On a gear hobbing machine an arm above the table steadies the work arbor with a centre. This part holds the centre and feeds it down into the arbor.
- Centre: Morse 3 shank, 81 mm long; its point stands 43 mm out of the socket. It must be removable.
- Datum: the underside of the arm's nose. The bore above it is 56 mm, and the nose is 82 mm high.
- Feed: 20 mm down from the top position, without turning.
- A captive nut on top of the nose has an M55x2 thread from 82 to 102 mm above the datum.
- A peg, 8 mm thick, stands 3.5 mm into the bore's circle, 24 mm above the datum. It is the tip of a set screw in the nose, which is screwed in once the part is in place.
- Side load at the point: 3 kN.
- The part is put in from below.
- Coolant and chips; 60 a year.

It is a quill: a round sleeve that the nut draws up and down while the peg keeps it from turning. I turn it from C45.

The body is 55.98 mm, a close slide in the bore. The thread above is 55 mm, so it passes through the bore from below. It runs from 81 to 126 mm, which keeps the nut fully engaged over the whole 20 mm.

The keyway is 8.1 mm wide and 28.1 long, so the peg allows just the 20 mm and then stops the feed. At the top a flange of 84 mm meets the nose.

Fully out, the point is 76 mm below the nose: 3,000 x 76 = 228 N m. The bored section there has a modulus of about 16,800 mm³, so the stress is 14 MPa before the keyway is counted. The part is thick for stiffness, not strength.

The socket is ground, so the centre runs true. A 14 mm hole goes right through, and a rod pushed down it knocks the centre out.

CAD program (OpenSCAD, mm):

```openscad
// Centre sleeve.
// A quill: the tip of a set screw in its keyway keeps it from turning and ends its feed.

$fn = 192;

eps = 0.01;

SLIP = 0.02;
LEAD_IN = 0.5;
KEY_W = 8;
KEY_DEEP = 4;
NOSE_Z = [1650, 1732];

MORSE_3 = [23.825, 0.0502];
QUILL_D = 56;
QUILL_FEED = 20;
QUILL_KEY = [0, 48, NOSE_Z[0] + 24];
QUILL_L = NOSE_Z[1] - NOSE_Z[0];
QUILL_THREAD = [QUILL_L - 1, QUILL_L + 24 + QUILL_FEED];
QUILL_SLOT = QUILL_KEY[2] - NOSE_Z[0] + QUILL_FEED / 2;

// A turned shaft on z from its steps [diameter, up to height], with broken ends.
module stepped(start, steps, edge = 0.5) {
    n = len(steps);
    first = steps[0][0] / 2;
    last = steps[n - 1][0] / 2;
    z = steps[n - 1][1];
    shoulders = [
        for (i = [0 : n - 2], s = [i, i + 1]) [steps[s][0] / 2, steps[i][1]]
    ];
    rotate_extrude()
        polygon(concat(
            [[0, start], [first - edge, start], [first, start + edge]],
            shoulders,
            [[last, z - edge], [last - edge, z], [0, z]]
        ));
}

// A bore on z with a lead-in at each end.
module round_bore(span, d) {
    start = span[0];
    end = span[1];
    r = d / 2;
    rotate_extrude()
        polygon([
            [0, start - eps], [r + LEAD_IN, start - eps],
            [r + LEAD_IN, start], [r, start + LEAD_IN],
            [r, end - LEAD_IN], [r + LEAD_IN, end],
            [r + LEAD_IN, end + eps], [0, end + eps]
        ]);
}

module key_seat(z, d, width, length, deep = KEY_DEEP) {
    translate([d / 2 - deep, 0, z])
        rotate([0, 90, 0])
            linear_extrude(deep + 1)
                hull()
                    for (side = [-1, 1])
                        translate([side * (length - width) / 2, 0])
                            circle(d = width);
}

// A Morse taper that narrows along +z from its gauge plane.
module morse(mouth, rate, start, length) {
    rotate_extrude()
        polygon([
            [0, start - eps], [mouth / 2, start - eps], [mouth / 2, start],
            [(mouth - rate * length) / 2, start + length], [0, start + length]
        ]);
}

module centre_sleeve() {
    difference() {
        stepped(-13, [
            [84, 0],
            [QUILL_D - SLIP, QUILL_L - 5],
            [QUILL_D - 4, QUILL_THREAD[0]],
            [QUILL_D - 1, QUILL_THREAD[1]],
            [52, QUILL_L + 70]
        ], 1.5);
        round_bore([-13, QUILL_L + 70], 14);
        morse(MORSE_3[0], MORSE_3[1], -13, 86);
        key_seat(QUILL_SLOT, QUILL_D, KEY_W + 0.1, QUILL_FEED + KEY_W + 0.1);
    }
}

centre_sleeve();
```
